Job: end the travel of a knee brace's outer hinge at 0 and 92 degrees, and let go on overload instead of breaking the hinge. Heights are along the knee axis, from the leg's middle plane.

The part sits in the thigh strut's bore, 32.4 in diameter, closed at height 73.4. An M4 nylon set screw enters radially from behind at height 69.5, its tip at radius 11.3. It shears at about 350 N at the bore. The hinge is bonded shut, so sheared ends must stay inside without jamming.

The calf side's lug spans 160 degrees, radius 5.2 to 15.6, heights 57.2 to 65. Rubber tiles of 10 x 6.4 x 1.5 go between it and your part. Cables of 1.6 and 1.2 arrive from the thigh through a 7.5 wide tunnel at heights 66.5 to 70. They leave through the calf side's 10.4 central bore, turning off at height 53, above a cover whose floor is at 52.1. The thicker cable is threaded through with its plug on, 6.1 x 2.1 and 5.5 long. Load 5 N m; release must come below 10. Make 20 a year.

The part is a disc of 32 mm that can turn in the 32.4 bore, held only by the screw. At 5 N m the screw carries 5,000 / 16.1 = 311 N, under its 350. It lets go at 350 x 16.1 = 5,600 N mm, or 5.6 N m, plus the disc's friction.

A dog hangs below the disc, behind the axis. With its rubber tiles it spans 360 - 160 - 92 = 108 degrees. A dry disc would bind in the bore when the stop pushes it sideways, so its rim has five full flutes, and the foot of a sixth below the cable slot, to hold grease. With it I estimate release at 6.5 to 8 N m, to be tested.

The screw's hole runs on into a curved pocket, 6 wide and 6.2 deep over half a turn. A new screw pushes the sheared end in there, and it rolls aside.

The cables enter through a fan-shaped slot facing the thigh and go down a spigot of 9.4 with a 7 bore, which passes the plug's diagonal of 6.5. A notch at its end lets them turn off. Their tight bends therefore stand still with the thigh. It is printed solid in PLA, disc down, with dog and spigot upward.

CAD program (build123d, mm):

```python
"""Outer stop ring: the inner hinge's ring, with a slot and a hollow spigot added for the leg cables, which leave it through a notch. z is the height, x points along the thigh and y to the rear."""

import math
from build123d import *

CUP_BACK = 53
CUP_RIM = 65
NUT_PLAY = 0.2
BEARING_B = 7
BEARING_Z = CUP_RIM - BEARING_B
SEAT_PLAY = 0.3
LEAD_IN = 0.5
BOSS_END = BEARING_Z + 0.4
RING_D = 32
RING_FOOT = CUP_RIM + 0.6
RING_TOP = 73.4
GREASE_FLUTES, GREASE_FLUTE_D = 6, 1.2
DOG_ANGLE, DOG_MIDDLE = 108, 90  # over its bumpers; it lies behind the axis, under the screw
LUG_OUT = 15.6
BUMPER_L, BUMPER_H, BUMPER_T = 10, 6.4, 1.5
SHEAR_D = 4
SHEAR_SEAT = 21.3
SHEAR_Z = 69.5
STUB_IN, STUB_OUT, STUB_ANGLE = 5.8, 11.8, 180
SENSOR_CABLE = 1.6
PAD_LEAD = 1.2
GROOVE_PLAY = 0.4
PAIR_W = SENSOR_CABLE + PAD_LEAD
TUNNEL_H = 3.5
SPIGOT_D, CABLE_BORE, RING_SLOT_ANGLE, RING_SLOT_Z = 9.4, 7, 50, 67.2
COVER_SUNK = 1.2
COIL_H = 2.1
COIL_TOP = CUP_BACK + COVER_SUNK
BASE = (Align.CENTER, Align.CENTER, Align.MIN)
TOP = (Align.CENTER, Align.CENTER, Align.MAX)


def polar(r, angle, centre=(0, 0)):
    return (centre[0] + r * math.cos(math.radians(angle)), centre[1] + r * math.sin(math.radians(angle)))


def sector(r0, r1, middle, angle, z=0):
    with BuildSketch(Plane.XY.offset(z)) as sketch:
        with BuildLine():
            arcs = [CenterArc((0, 0), r, middle - angle / 2, angle) for r in (r0, r1)]
            Line(arcs[0] @ 0, arcs[1] @ 0)
            Line(arcs[0] @ 1, arcs[1] @ 1)
        make_face()
    return sketch.sketch


SHEAR = Pos(0, SHEAR_SEAT, SHEAR_Z) * Rot(-90, 0, 0)
BUMPERS = [Rot(0, 0, DOG_MIDDLE + s * DOG_ANGLE / 2) * Pos(LUG_OUT - BUMPER_L / 2, 0, CUP_RIM - BUMPER_H / 2) * Rot(s * 90, 0, 0) for s in (-1, 1)]


def make_inner_stop_ring():
    """A disc that the shear screw holds, with a pocket for its sheared ends and a dog that hangs into the path of the calf side's lug."""
    with BuildPart() as ring:
        extrude(sector(SPIGOT_D / 2 - 0.5, RING_D / 2, DOG_MIDDLE, DOG_ANGLE, BOSS_END), RING_FOOT - BOSS_END, dir=(0, 0, 1))
        with Locations(*BUMPERS):
            Box(RING_D / 2, RING_D / 2, 2 * BUMPER_T, mode=Mode.SUBTRACT)
        with Locations((0, 0, RING_FOOT)):
            Cylinder(RING_D / 2, RING_TOP - RING_FOOT, align=BASE)
        chamfer(ring.edges().group_by(Axis.Z)[-1], LEAD_IN)
        with Locations((0, 0, BOSS_END)):
            with PolarLocations(RING_D / 2, GREASE_FLUTES):
                Cylinder(GREASE_FLUTE_D / 2, RING_TOP - BOSS_END, align=BASE, mode=Mode.SUBTRACT)
        with Locations(SHEAR):
            Cylinder((SHEAR_D + NUT_PLAY) / 2, SHEAR_SEAT - STUB_IN, align=TOP, mode=Mode.SUBTRACT)
        extrude(sector(STUB_IN, STUB_OUT, DOG_MIDDLE + STUB_ANGLE / 2, STUB_ANGLE, RING_SLOT_Z), RING_TOP - RING_SLOT_Z, dir=(0, 0, 1), mode=Mode.SUBTRACT)
    return ring.part


end = COIL_TOP - COIL_H + SEAT_PLAY
with BuildPart() as ring:
    add(make_inner_stop_ring())
    with Locations((0, 0, end)):
        Cylinder(SPIGOT_D / 2, RING_FOOT - end, align=BASE)
        Cylinder(CABLE_BORE / 2, RING_TOP - end, align=BASE, mode=Mode.SUBTRACT)
        with Locations((-SPIGOT_D / 2, 0, 0)):
            Box(SPIGOT_D, PAIR_W + GROOVE_PLAY, COIL_H + 1, align=BASE, mode=Mode.SUBTRACT)
    with BuildSketch(Plane.XY.offset(RING_SLOT_Z)):
        Polygon((0, -TUNNEL_H), polar(RING_D / 2 + 2, -RING_SLOT_ANGLE / 2), polar(RING_D / 2 + 2, RING_SLOT_ANGLE / 2), (0, TUNNEL_H), align=None)
    extrude(amount=RING_TOP - RING_SLOT_Z, mode=Mode.SUBTRACT)

result = ring.part
```
